- One of four uprights of a bench robot's frame; the same piece should fit all four corners.
- z = 0 is the base plate's top. The top plate's underside lies at z = 537.
- Each plate holds the post by one M8 screw on its axis, reaching 15 mm in below and 17 mm above.
- An 8 mm pin stands 6 mm out of the base, 17 mm from the post's axis.
- On the outer side an arm's mounting plate is held by M6 screws at z = 355 and 445, and located by a 4 mm pin at z = 400, 7.5 mm beside the middle. Seen from outside, the pin falls on opposite sides of the middle on the robot's left and right posts.
- Front posts also carry a cover's brackets on their inner side, M6, at z = 375 and 500.
- Bending from the arm: 40 N m a post.
- 80 a year.

The M6 points lie at several heights and on different sides. A slotted profile takes them all without a drilled and tapped hole for each, so I saw 40 x 40 mm 6063-T6 profile with 8 mm slots to 537 mm.

Its core is tapped M8, 22 mm deep, at both ends; that covers the 15 and 17 mm of screw. One screw alone would let the post turn, but the base's 8 mm pin stands in an 8.2 mm slot and stops it.

Slot nuts could slide under the arm's weight, so the arm's height is set by the 4 mm pin, pressed into a reamed hole through the slot's 4 mm lip. I ream one on each side of the slot, and a single kind of post then serves every corner. The two M6 nuts, 90 mm apart, take 40 / 0.09 = 444 N each.

The model, in CadQuery:

```python
"""Post."""

import cadquery as cq

SHOULDER_HEIGHT = 410  # the arm's axis and its plate's 4 mm pin, above the base plate's underside
DOWEL_PRESS = 0.02
FACE_DOWEL = 4
POST, SLOT, SLOT_LIP, SLOT_ROOM, SLOT_DEPTH = 40, 8.2, 4, 20, 12  # 40 x 40 profile with 8 mm slots
POST_DOWEL_Y = 7.5  # the pin of the arm's mounting plate, from the slot's middle
BASE_T = 10
TOP_T, TOP_Z = 8, 555
POST_LEN = TOP_Z - TOP_T - BASE_T

h, slot, room = POST / 2, SLOT / 2, SLOT_ROOM / 2
groove = (
    cq.Workplane("XY")
    .polyline([(h, slot), (h - SLOT_LIP, slot), (h - SLOT_LIP, room), (h - SLOT_LIP - 2, room), (h - SLOT_DEPTH, slot), (h - SLOT_DEPTH, -slot),
               (h - SLOT_LIP - 2, -room), (h - SLOT_LIP, -room), (h - SLOT_LIP, -slot), (h, -slot)])
    .close()
    .extrude(POST_LEN)
)

post = (
    cq.Workplane("XY")
    .box(POST, POST, POST_LEN, centered=(True, True, False))
    .edges("|Z").fillet(3)
    .faces(">Z").workplane()
    .rarray(POST - 10, POST - 10, 2, 2).rect(5.5, 5.5).cutThruAll()
)
for angle in (0, 90, 180, 270):
    post = post.cut(groove.rotate((0, 0, 0), (0, 0, 1), angle))

# Its two ends: M8, 22 deep, in the profile's bore
post = (
    post
    .cut(cq.Workplane("XY").circle(6.75 / 2).extrude(POST_LEN))
    .cut(cq.Workplane("XY").circle(8 / 2).extrude(22))
    .cut(cq.Workplane("XY", origin=(0, 0, POST_LEN)).circle(8 / 2).extrude(-22))
)

# A dowel hole in each lip of the outer slot, so that one post serves both sides
dowel_holes = (
    cq.Workplane("YZ", origin=(POST / 2, 0, SHOULDER_HEIGHT - BASE_T))
    .pushPoints([(-POST_DOWEL_Y, 0), (POST_DOWEL_Y, 0)])
    .circle((FACE_DOWEL - DOWEL_PRESS) / 2)
    .extrude(-SLOT_LIP - 0.5)
)

result = post.cut(dowel_holes)
```
